The user of a robot arm plugs a gripper's signals and air into an outlet on top of the forearm. The outlet sits on a 52 × 42 mm seat with four M3 threads on 42 × 32 mm; from the seat's centre, its window is 34 × 24 mm and shifted 1 mm forward, and a foam seal lies between. It carries one M12 panel socket (12.5 mm hole, 15 mm flange, nut 18 mm across flats behind) and two air ports with M5 stems 6 mm long and 8.5 mm bodies, at 7 bar. Plugs and hoses are pulled by hand in oil mist, and 400 outlets are built a year.

Nuts on the air ports would end about 2 mm from the socket's nut, too close for a spanner, so the ports screw straight into the plate. That sets the thickness: 4 mm gives an M5 thread five turns, ample for the 14 N or so with which 7 bar pushes on a port. It also keeps the plate stiff when a plug is pulled.

The socket sits 6 mm forward of centre and the ports 10 mm behind it, 6 mm to each side. The socket's nut, 20.8 mm over its corners, then stays inside the window and clears the ports' stems by about 4 mm. On the outside, 3.5 mm remains between the two port bodies.

I mill it from 6061 flat bar, where outline, holes and threads come from one machine, and coat it. At 50 × 40 mm it stays 1 mm inside the seat's edge; corners have a 4 mm radius, and four 3.4 mm holes match the seat.

The model, in CadQuery:

```python
"""Utility plate."""

import cadquery as cq

CLEARANCE = {3: 3.4}
UTILITY = (50, 40, 4)
UTILITY_HOLES = (42, 32)
UTILITY_SOCKET, UTILITY_AIR = (6, 0), [(-10, -6), (-10, 6)]


def make_utility_plate():
    return (
        cq.Workplane("XY")
        .box(*UTILITY, centered=(True, True, False))
        .edges("|Z")
        .fillet(4)
        .faces(">Z")
        .workplane(origin=(0, 0, 0))
        # socket
        .pushPoints([UTILITY_SOCKET])
        .hole(12.5)
        # air ports
        .pushPoints(UTILITY_AIR)
        .hole(5)
        # screws
        .rarray(*UTILITY_HOLES, 2, 2)
        .hole(CLEARANCE[3])
    )


result = make_utility_plate()
```
